Two 1.2 kg batteries lean against a pair of cradles in a flooded model hull, one on each side of a cylinder. At each cradle one part must keep both of them in place, through soft pads. Datum: the cylinder's axis, seen along the boat.

- Cylinder: radius 50.8 mm. It is lifted in afterwards and must not be touched.
- Each battery's inner face lies 55.4 mm from the axis. The shortest line to it points 57° to the side of straight down. From that line's foot the battery reaches 42 mm down the slope and 52 mm up.
- Pads: foam 2 mm thick, to be squeezed to 1.4 mm.
- Screw seats: M3 threads in the cradle, 60 mm up the slope, with faces 54 mm from the axis.
- Environment: pool water.
- Quantity: 24 a year.

Between cylinder and battery there are 4.6 mm. The squeezed pad takes 1.4 mm of it, so I give the bar 1.5 mm and keep 1.7 mm clear of the cylinder. That thinness calls for metal, and the water for stainless 316.

One strip can serve both batteries. It runs down one battery's face, turns under the cylinder and climbs the other: two straight legs of 115 mm joined by a 31 mm flat, with a 57° bend at each corner. The corners lie beyond the batteries' lower edges, so the pads press on straight metal only. The legs' outer faces are 54 mm from the axis, level with the screw seats, so the bar lies flat on them and the pads' squeeze comes out right without adjustment.

It is 12 mm wide, to match standard foam strip. The 3.6 mm holes give the M3 screws 0.3 mm all round for bending errors, and 6 mm of strip remains beyond each hole's centre.

The part in CadQuery (millimetres):

```python
"""Battery bar. A vee that presses both batteries into their cradle through foam pads; z is the ballast cylinder's axis."""

import math
import cadquery as cq

SIDES = (-1, 1)  # starboard, port
BATTERY_LEAN, BAR_OFF, BATTERY_FOOT = 57, 54, 42  # round the ballast cylinder's axis
CRADLE_SCREW = -60
BAR_T = 1.5
BAR_W = 12
BAR_TIP = 6
BAR_HOLE = 3.6


def polar(radius, degrees):
    return radius * math.cos(math.radians(degrees)), radius * math.sin(math.radians(degrees))


def berth(off, down, side=1):
    """A point beside a battery: off from the ballast cylinder's axis, and down along the battery's face."""
    c, s = polar(1, BATTERY_LEAN)
    return side * (off * s - down * c), -off * c - down * s


BAR_BEND, BAR_KNEE = 3, BATTERY_FOOT + 7  # the bend's radius is to the middle of the strip
BAR_END = CRADLE_SCREW - BAR_TIP
INNER_BEND, OUTER_BEND = BAR_BEND - BAR_T / 2, BAR_BEND + BAR_T / 2


def corner(bend):
    """How far down the battery's face the sharp corner of a bend lies."""
    return BAR_KNEE + bend * math.tan(math.radians(BATTERY_LEAN / 2))


piece = (
    cq.Workplane("XY")
    .polyline([
        berth(BAR_OFF, BAR_END, -1),
        berth(BAR_OFF, corner(OUTER_BEND), -1),
        berth(BAR_OFF, corner(OUTER_BEND)),
        berth(BAR_OFF, BAR_END),
        berth(BAR_OFF - BAR_T, BAR_END),
        berth(BAR_OFF - BAR_T, corner(INNER_BEND)),
        berth(BAR_OFF - BAR_T, corner(INNER_BEND), -1),
        berth(BAR_OFF - BAR_T, BAR_END, -1),
    ])
    .close()
    .extrude(BAR_W / 2, both=True)
)
piece = piece.edges("|Z").edges(">>Y[1]").fillet(INNER_BEND)
piece = piece.edges("|Z").edges("<Y").fillet(OUTER_BEND)

for side in SIDES:
    screw, way = berth(BAR_OFF - 3, CRADLE_SCREW, side), berth(1, 0, side)
    plane = cq.Plane(origin=(*screw, 0), xDir=(0, 0, 1), normal=(*way, 0))
    piece = piece.cut(cq.Workplane(plane).circle(BAR_HOLE / 2).extrude(6))

result = piece
```
